Two horizontal decks of a small inspection machine, each 15 mm thick, are held 185 mm apart, face to face, by posts near the corners of the upper, shorter one. Each deck has one countersunk hole for an M8 screw on the post's axis, and nothing else locates the post. It carries about 50 N downward and, when somebody leans on the machine, 35 N sideways at the upper deck. The workshop is dry. We need 60 a year.

With a single screw at each end, the post stays upright only through its end faces, so their diameter matters more than the shaft's strength. I take 30 mm bright bar in aluminium 6061, faced to 185 mm. After the 0.5 mm chamfers the face is 29 mm across. An M8 screw tightened to 8 kN keeps such a face closed up to 8000 x 29/8 = 29 N m, while 35 N sideways brings only about 3 N m to each end.

Both ends are drilled and tapped M8. An M8 x 30 screw passes 15 mm of deck and has 15 mm left, so the thread is 17 mm deep and the tap drill runs 2 mm further. Everything is lathe work on one axis, and the post has no top or bottom to mix up.

The model, in build123d:

```python
"""Deck post."""

from collections import namedtuple
from build123d import *

CUT = Mode.SUBTRACT
UP = (0, 0, 1)
DOWN = (0, 0, -1)
STANDING, HANGING = (Align.CENTER, Align.CENTER, Align.MIN), (Align.CENTER, Align.CENTER, Align.MAX)
HERE = Location()
PITCH = {2: 0.4, 2.5: 0.45, 3: 0.5, 4: 0.7, 5: 0.8, 6: 1, 8: 1.25, 10: 1.5, 16: 2}
TAP_DRILL = {2: 1.6, 2.5: 2.05, 3: 2.5, 4: 3.3, 5: 4.2, 6: 5, 8: 6.8, 10: 8.5, 16: 14}
SUNK = "ISO10642"
SPARE_PITCHES = 1.5  # thread beyond a screw's tip
PILOT_PITCHES = 1.6  # tap drill beyond the thread


def span(width, middle=0):
    return (middle - width / 2, middle + width / 2)


def seats(out, points):
    """Places whose z points out of the work."""
    return [Location(Plane(point, z_dir=out)) for point in points]


def bore(places, d, depth):
    with Locations(*places):
        Cylinder(d / 2, depth, align=HANGING, mode=CUT)


def tapped(places, d, depth):
    """A blind thread with its tap drill running on below it."""
    bore(places, d, depth)
    bore(places, TAP_DRILL[d], depth + PILOT_PITCHES * PITCH[d])


Fixing = namedtuple("Fixing", "kind d length grip seats frames", defaults=[(HERE,)])
STAND_X, STAND_Y = span(450), span(750)
LEG_L, FRAME_Z = 600, 125
DECK_T = 15
DECK_Z = FRAME_Z + LEG_L + DECK_T  # top of the main deck
POST_D, POST_L, POST_INSET = 30, 185, 30
UPPER_Y = (STAND_Y[0], STAND_Y[0] + 450)
POSTS = [(x, y) for x in (STAND_X[0] + POST_INSET, STAND_X[1] - POST_INSET) for y in (UPPER_Y[0] + POST_INSET, UPPER_Y[1] - POST_INSET)]
POST_FOOT_SCREW = Fixing(SUNK, 8, 30, DECK_T, seats(DOWN, [(x, y, DECK_Z - DECK_T) for x, y in POSTS]))
d = POST_D
length = POST_L
fix = POST_FOOT_SCREW
engaged = POST_FOOT_SCREW.length - POST_FOOT_SCREW.grip

with BuildPart() as post:
    Cylinder(d / 2, length, align=STANDING)
    chamfer(post.edges().filter_by(GeomType.CIRCLE), 0.5)
    tapped([*seats(DOWN, [(0, 0, 0)]), *seats(UP, [(0, 0, length)])], fix.d, engaged + SPARE_PITCHES * PITCH[fix.d])

result = post.part
```
